Three copper bars stick out of an insulating barrier in a switchboard's cable compartment, and the supply cables are bolted to their ends. In a short circuit the bars would spread. This part ties them together.

Distances are from the barrier's face:

- The bars are 60 mm high, 10 mm thick and upright, 150 mm apart face to same face. They end at 354, 274 and 194 mm.
- Cable lugs on the shortest bar begin at 114 mm.
- The longest bar, an outer one, has an M5 thread at 94 mm, at mid-height.
- The part is fitted after the bars, over their free ends.
- Fault: 105 kA peak gives 14.7 kN/m between neighbours. Over the 274 mm that the two longest share, this is 4.03 kN. With the barrier as pivot, the tie at 94 mm takes 4.03 × 137 / 94 = 5.9 kN.
- It must insulate at 400 V beside hot copper.
- 200 boards a year, one in each.

The tie has to take 5.9 kN between live bars, so it must be strong and must not conduct. I rout it from 20 mm GPO-3 laminate, which needs no mould at 200 a year.

It is a plate of 350 × 100 mm with three closed windows, and it slides over the bars' ends. Closed windows hold each bar from both sides, whichever way the force acts. They leave up to 0.3 mm round the bars, and their corners are drilled out for the square edges.

A 20 mm rim surrounds the windows. The end rim is the weak place: it spans 60.6 mm and has a 5.5 mm screw hole through its middle. There 5,900 × 60.6 / 8 = 44,700 N·mm acts on 14.5 × 20² / 6 = 967 mm³, which gives 46 N/mm². The laminate bears more than twice that.

The screw goes through this rim into the longest bar's thread. It draws the plate against that bar's outer face and keeps it from wandering toward the lugs.

The model, in build123d:

```python
"""End brace.

x runs across the bars from the longest one's outer face, y along their height from its middle, and z along the bars toward their free ends.
z = 0 is the middle of the plate's thickness, 94 mm from the barrier's face.
"""

from build123d import *

RELIEF = 4.5
CABLE_BAR_YS = (830, 680, 530)
BAR_W = 60
BAR_T = 10
BRACE_T, BRACE_RIM, BRACE_R, SLOT_PLAY = 20, 20, 8, 0.6
TAP = 5


def patches(boxes, radius=0, z=0):
    """A sketch of rectangles, each given by two corners."""
    with BuildSketch(Plane.XY.offset(z)) as sketch:
        for x0, y0, x1, y1 in boxes:
            with Locations(((x0 + x1) / 2, (y0 + y1) / 2)):
                RectangleRounded(x1 - x0, y1 - y0, radius) if radius else Rectangle(x1 - x0, y1 - y0)
    return sketch.sketch


def windows(boxes, radius=0, depth=30):
    extrude(patches(boxes, radius, -depth), 2 * depth, mode=Mode.SUBTRACT)


def drill(diameter, points, plane=Plane.XY, depth=30):
    """Holes that reach depth to both sides of a plane."""
    with Locations(plane), Locations(*points):
        Cylinder(diameter / 2, 2 * depth, mode=Mode.SUBTRACT)


def relieved(boxes, diameter=RELIEF):
    """Windows for bars, their corners drilled out."""
    windows(boxes)
    inset = diameter / 3
    drill(diameter, [(x, y) for x0, y0, x1, y1 in boxes for x in (x0 + inset, x1 - inset) for y in (y0 + inset, y1 - inset)])


count = 3
pitch = CABLE_BAR_YS[0] - CABLE_BAR_YS[1]

half = (BAR_W + SLOT_PLAY) / 2
slots = [(max(k * pitch - SLOT_PLAY / 2, 0), -half, k * pitch + BAR_T + SLOT_PLAY / 2, half) for k in range(count)]
outline = (-BRACE_RIM, -BAR_W / 2 - BRACE_RIM, (count - 1) * pitch + BAR_T + BRACE_RIM, BAR_W / 2 + BRACE_RIM)
with BuildPart() as part:
    extrude(patches([outline], BRACE_R), BRACE_T / 2, both=True)
    relieved(slots)
    drill(TAP + 0.5, [(0, 0)], Plane.YZ.offset(-BRACE_RIM), BRACE_RIM)

result = part.part
```
